A cam shaft passes through a 12 mm iron bulkhead by a 126 mm hole, which has to be that big because the cam goes in that way. Your part fills the hole afterwards and holds the shaft, both radially and endways.

Zero is the bulkhead's outer face. The shaft's 40 mm journal takes a drawn needle bearing, 47 outside and 20 long. Two flat needle cages, 50 x 70, run directly against the part: one at 10 outside, the other level with the bulkhead's inner face. Four M8 threads lie in the bulkhead on a 144 circle, at 45° to the level.

Another shaft, 28 across, runs parallel 81 mm away, almost level with this one. End load is 6.2 kN either way, radial load up to about 4 kN. Everything runs in oil. Quantity: 600 a year.

Both end faces are needle tracks, so the plate is 16MnCr5, turned, case hardened and ground. One piece then does three jobs: radial seat, inner track and outer track.

It is 22 mm long: 12 fill the bulkhead as a spigot, 0.03 under the 126 hole, and 10 stand outside as the flange. The bore is 46.98, a press fit for the drawn bearing.

A full disc round the four screws would be 161 across, and would run into the neighbouring shaft, whose near side is 67 mm from the axis. So the flange is only 127 across, 3.5 mm clear, with four milled ears 17 wide for the screws. When the cam pulls outward, 6.2 kN is shared by four M8, about 1.55 kN each.

CAD program (CadQuery, mm):

```python
"""Bearing plate. Both faces are tracks of the thrust cages.

z = 0 is the flange's outer face and z points inward; the bulkhead's outer face lies at z = 10.
"""

import math
import cadquery as cq

ROOT_R = 0.6  # a turned inside corner
RELIEF_L, RELIEF_DEPTH = 2.5, 0.3  # where a ground seat meets its shoulder
SLIP = 0.03
CUP_PRESS = 0.02
LEAD_IN = 0.8
EDGE = 0.5
BULKHEAD_T = 12
NEAR_NEEDLES = (40, 47, 20, 41)  # drawn cup: shaft, bore, width, needles
NEAR_CUP_SEAT_D = NEAR_NEEDLES[1] - CUP_PRESS
PLATE_D = 126
PLATE_RIM_D = 127
PLATE_T = 10
PLATE_SCREWS_D = 144
PLATE_EAR = 17
PLATE_COVE = 8
M8_CLEAR = 9


def plate_outline(d, ear, height):
    """The bearing plate with its four ears"""
    plate = cq.Workplane("XY").circle(d / 2).extrude(height)
    for angle in (45, 135):
        plate = plate.union(cq.Workplane("XY").slot2D(PLATE_SCREWS_D + ear, ear, angle).extrude(height))
    return (
        plate.edges("|Z")
        .filter(lambda e: abs(math.hypot(e.Center().x, e.Center().y) - d / 2) < 0.01 and abs(e.Center().y) > 1)
        .fillet(PLATE_COVE)
    )


PLATE_L = PLATE_T + BULKHEAD_T
BLANK_R = (PLATE_SCREWS_D + PLATE_EAR + 2) / 2
BORE_R = NEAR_CUP_SEAT_D / 2
SEAT_R = (PLATE_D - SLIP) / 2
GROOVE_R = SEAT_R - RELIEF_DEPTH
ROOT_MID = ROOT_R * (1 - math.sqrt(0.5))

# the turned blank, with the needle cup's bore and a DIN 509 E relief at the shoulder
turned = (
    cq.Workplane("XZ")
    .moveTo(BORE_R + LEAD_IN, 0)
    .lineTo(BLANK_R, 0)
    .lineTo(BLANK_R, PLATE_T)
    .lineTo(GROOVE_R + ROOT_R, PLATE_T)
    .threePointArc((GROOVE_R + ROOT_MID, PLATE_T + ROOT_MID), (GROOVE_R, PLATE_T + ROOT_R))
    .lineTo(GROOVE_R, PLATE_T + RELIEF_L / 2)
    .lineTo(SEAT_R, PLATE_T + RELIEF_L)
    .lineTo(SEAT_R, PLATE_L - EDGE)
    .lineTo(SEAT_R - EDGE, PLATE_L)
    .lineTo(BORE_R, PLATE_L)
    .lineTo(BORE_R, LEAD_IN)
    .close()
    .revolve(360, (0, 0, 0), (0, 1, 0))
)

screw_holes = (
    cq.Workplane("XY")
    .polarArray(PLATE_SCREWS_D / 2, 45, 360, 4)
    .circle(M8_CLEAR / 2)
    .extrude(PLATE_L)
)

result = turned.intersect(plate_outline(PLATE_RIM_D, PLATE_EAR, PLATE_L)).cut(screw_holes)
```
